Carries a front wheel of a small rover and turns it. Distances are from the gearbox's middle plane.

- Two brass bushes, 3.6 mm bore, centred at 1.6 and 21.3 mm.
- Inward stop: a plastic web with its face at 0.45 mm; leave 0.2 mm of float.
- An acetal step gear, 3.6 mm bore, spins loose on the shaft from 6.3 to 12.7 mm, the same way as the shaft but at 735 rpm.
- Gear hub with a 3.5 mm round bore, from 14.2 to 19.7 mm, clamped by a radial M2.5 set screw.
- A light encoder disc pushes on by hand outside the gearbox and must turn with the shaft.
- Wheel hub: 3.5 mm blind bore, bottom at 40.65 mm, also with a radial M2.5 set screw.
- Wheel load 17 N at 55.2 mm; torque up to 0.46 N·m with the wheel held.
- Indoor use, handled by pupils. 2,000 a year.

Two set screws need flats and the disc needs something to drive it. Hexagon bar gives all three along its whole length with no milling. A 3 mm hexagon is 3.46 mm over its corners, so it enters the 3.5 mm hubs closely and turns in the 3.6 mm bushes. It runs there on six edges, which will wear the brass faster than a round shaft would; at 60 rpm that is accepted for the price. The step gear's bore rubs on the same edges at 735 − 60 = 675 rpm, so look for wear there first.

Length follows from the stop and the wheel hub: 40.65 − 0.65 = 40 mm.

The wheel bends it most at the outer bush: 17 N x 33.9 mm = 576 N·mm, or 205 MPa. The floor's contact wanders about 8 mm either way along the rollers, which makes it up to 255 MPa. With the wheel held, 460 / (0.188 x 3³) gives 91 MPa in shear. C45, which yields at about 340 MPa, carries both.

Each piece is sawn from bar. Both ends are turned to a chamfer so that hubs and disc start easily, and zinc plating keeps off rust from hands.

The part in FreeCAD (millimetres):

```python
"""Output shaft. Its inner end is on z = 0, which is 0.65 mm out from the gearbox's middle plane."""

import math

import FreeCAD as App
import Part
from FreeCAD import Vector

EDGE_BREAK = 0.3
SHAFT_AF = 3
SHAFT_L = 40


def hexagon(across_flats):
    """A flat faces +x."""
    radius = across_flats / 2 / math.cos(math.radians(30))
    angles = [math.radians(30 + 60 * i) for i in range(6)]
    points = [Vector(radius * math.cos(a), radius * math.sin(a), 0) for a in angles]
    return Part.Face(Part.makePolygon(points + points[:1]))


def hexagon_bar(across_flats, length, end_chamfer):
    """Cut from bar, with both ends turned."""
    bar = Part.makeCylinder(across_flats * 0.6, length)
    ends = [e for e in bar.Edges if isinstance(e.Curve, Part.Circle)]
    bar = bar.makeChamfer(across_flats * 0.1 + end_chamfer, ends)
    return bar.common(hexagon(across_flats).extrude(Vector(0, 0, length)))


shaft = hexagon_bar(SHAFT_AF, SHAFT_L, EDGE_BREAK)

result = shaft
Part.show(result)
```
